On the tail of a servo motor's shaft, this part carries a glass code disc (bore 8 mm, 1 thick) and behind its front plane a 6 x 2 mm magnet, whose field must reach a sensor undisturbed, at up to 6000 rpm. Measured back from the face of the rear bearing's inner ring, which is 8.9 mm across and has to be clamped to the shaft's shoulder, the shaft is 4.98 mm to 2.9, then 4.8 mm with a flat 2 mm from the axis, and ends at 5.1 with an M2.5 thread. Disc and magnet both start at 10.7, and a fixed floor with a 10 mm hole surrounds the part from 5.2 to 6.4; the disc is centred while the shaft turns, and 50,000 are needed a year.

A true-running disc seat and an undisturbed magnet lead to a hub turned from 6061-T6, which isn't magnetic.

The nose is 8.4 mm across. It bears on the inner ring and leaves 0.8 mm in the fixed floor. The 5 mm bore guides the hub on the shaft, and a broached flat with 0.05 mm of play drives it. The flatted bore ends 0.4 mm beyond the shaft's end, so the screw's force goes through the nose into the bearing ring and not into the shaft's end.

The M2.5 head sits in a 4.8 mm pocket and ends 0.5 mm below the magnet. So the screw has to be of stainless steel 304: one of plain steel would draw off part of the magnet's field. The magnet lies over it in a 6.05 mm seat, and has to come off before the screw can be reached.

A 12 mm flange carries the disc. The pilot is 7.9 mm, 0.1 less than the disc's bore, which leaves room to centre the disc before its glue sets.

CAD program (CadQuery, mm):

```python
"""Encoder hub. Y runs back along the shaft from the motor's mounting face; the inner ring's face is at y = 49.3. It slides onto the shaft's flat. Its screw clamps it, and the inner ring of the rear bearing, against the shaft's shoulder."""

import math

import cadquery as cq

lead_in = 0.3
clearance = {2: 2.3, 2.5: 2.8, 3: 3.3}
hub_seat_d = 5
shaft_end_y = 54.4
key_y, key_d, key_flat, key_play = 52.2, 4.8, 2, 0.05  # the flat that drives the encoder's hub
plate_back_y = 49
bearing_proud = 0.3  # the rear bearing stands this far behind the plate that holds it
hub_y = plate_back_y + bearing_proud
hub_nose_d, hub_flange_d, hub_flange_y, hub_pocket_d, hub_floor_y, hub_screw_y = 8.4, 12, 59, 4.8, 55.5, 57
disc_y = 60
disc_hole = 8
disc_play = 0.1
turn_magnet_d, turn_magnet_t = 6, 2  # about 45 mT at the turn counter; it is glued in over the hub screw, and warmed off for service
hub_end_y = disc_y + turn_magnet_t


def across(y):
    """The plane across the axis at y. It faces the front, with X to the right and Z up."""
    return cq.Workplane("XZ", origin=(0, y, 0))


def lathe_section(points):
    """Half a section from (diameter, y) points, to be revolved about Y."""
    return cq.Workplane("XY").polyline([(d / 2, y) for d, y in points]).close()


hub_pilot = disc_hole - disc_play
hub_nose = [(hub_nose_d - 2 * 0.2, hub_y), (hub_nose_d, hub_y + 0.2), (hub_nose_d, hub_flange_y), (hub_flange_d, hub_flange_y)]
hub_back = [(hub_pilot - 2 * lead_in, hub_end_y), (hub_pilot, hub_end_y - lead_in), (hub_pilot, disc_y), (hub_flange_d, disc_y)]
hub_bore_y, hub_key_y, magnet_seat_d = key_y + 0.7, shaft_end_y + 0.4, turn_magnet_d + 0.05

bore = [(magnet_seat_d, hub_end_y), (magnet_seat_d, disc_y), (hub_pocket_d, disc_y), (hub_pocket_d, hub_screw_y), (clearance[2.5], hub_screw_y),
        (clearance[2.5], hub_floor_y), (2 * key_flat, hub_floor_y), (2 * key_flat, hub_bore_y), (hub_seat_d, hub_bore_y),
        (hub_seat_d, hub_y + lead_in), (hub_seat_d + 2 * lead_in, hub_y)]
hub = lathe_section(hub_nose + hub_back[::-1] + bore).revolve(360, (0, 0, 0), (0, 1, 0))

key_r, flat_x = key_d / 2 + key_play, key_flat + key_play
flat_z = math.sqrt(key_r**2 - flat_x**2)
key = (
    across(hub_key_y)
    .moveTo(flat_x, -flat_z)
    .threePointArc((-key_r, 0), (flat_x, flat_z))
    .close()
    .extrude(hub_key_y - key_y)
)

result = hub.cut(key)
```
